Guides and holds one long side of a drone's battery, which is changed by hand between flights. Origin at the middle of the tray's top face; x to the right as seen from the front, y to the rear, z up, in mm.

- Pack: 224 × 163 × 90, 4.2 kg, centred, its length along x. It slides out to the left and must stay in even with the strap undone.
- Pads under the hub, 99 above the tray, limit how far it can be lifted.
- Tray: 2.9 tapping screws come up at (±131, 87) and reach 8 above it.
- A strap, 25 × 1.2, crosses the pack's left end at z = 26 and needs an anchor here.
- The tank's wall stands at y = 89 in the middle and opens 7° towards both ends.
- A hard landing presses down with about 350 N.
- Wet; 120 a year.

Runner, end stop, lip and strap anchor all belong on this side of the pack, and printed nylon makes them one piece. At 120 a year a mould wouldn't pay.

The pack rides on a runner 4 mm high, which lies on the tray and passes the landing's push straight down. At the right a stop 22 mm high and 5 mm thick, braced to the screw's boss, ends the travel. At the left a 4 mm lip keeps the pack in. Lifted over it, the pack's top reaches 98 mm, just under the pads. A ramp outside the lip leads the next pack up.

A side wall 4 mm thick stands 1.2 mm off the pack and 2.3 mm inside the tank's wall. Near the left end it rises to 44 mm round a slot of 3 × 27 mm, where the strap loops round an 8 mm bar.

Bosses 12 mm high, with 2.3 mm holes, take the tapping screws.

The model, in build123d:

```python
"""Rear battery rail."""

import functools
from build123d import *

BATTERY = (224, 163, 90)
RUNNER_Y, RUNNER_T, LIP_H, LIP_X, STOP_H, STOP_T = 68, 4, 4, -113, 22, 5  # the pack lies between each rail's stop and its lip, and is lifted over the lip
SLIDE_Y, SLIDE_WALL, SLIDE_BOSS_H, SLIDE_SCREW = 82.7, 4, 12, (131, 87)
SLIDE_SCREWS = [(sx * SLIDE_SCREW[0], sy * SLIDE_SCREW[1]) for sy in (1, -1) for sx in (-1, 1)]
STRAP_W = 25
STRAP_Z = 26
EYE_BAR = (-104, -96)
EYE_PLATE = (36, 44)
UP = (Align.CENTER, Align.CENTER, Align.MIN)
CUT = Mode.SUBTRACT


@functools.cache
def make_rear_battery_rail():
    end, reach, eye_end, eye_top = BATTERY[0] / 2, SLIDE_SCREW[0], EYE_BAR[0] + EYE_PLATE[0], EYE_PLATE[1]
    with BuildPart() as rail:
        with BuildSketch(Plane.XZ.offset(-SLIDE_Y)):  # the runner, with a ramp up to the lip
            Polygon((-reach - 4, 0), (end, 0), (end, RUNNER_T), (LIP_X, RUNNER_T), (LIP_X, RUNNER_T + LIP_H), (LIP_X - 5, RUNNER_T + LIP_H), (-reach - 4, 2), align=None)
        extrude(amount=SLIDE_Y - RUNNER_Y)
        with BuildSketch():  # the stop, braced to the screw's boss
            Polygon((end, RUNNER_Y), (end + STOP_T, RUNNER_Y), (end + 2 * STOP_T, SLIDE_Y), (end, SLIDE_Y), align=None)
        extrude(amount=STOP_H)
        with BuildSketch(Plane.XZ.offset(-SLIDE_Y)):  # the side wall, with the strap's eye
            Polygon((-reach, 0), (reach, 0), (reach, SLIDE_BOSS_H), (end + 2 * STOP_T, STOP_H), (eye_end + 10, STOP_H), (eye_end - 16, eye_top),
                    (EYE_BAR[0], eye_top), (EYE_BAR[0], SLIDE_BOSS_H), (-reach, SLIDE_BOSS_H), align=None)
            with Locations((EYE_BAR[1] + 1.5, STRAP_Z)):
                Rectangle(3, STRAP_W + 2, mode=CUT)
        extrude(amount=-SLIDE_WALL)
        with Locations(*SLIDE_SCREWS[:2]):
            Cylinder(4, SLIDE_BOSS_H, align=UP)
            Hole(2.3 / 2)
    return rail.part


result = make_rear_battery_rail()
```
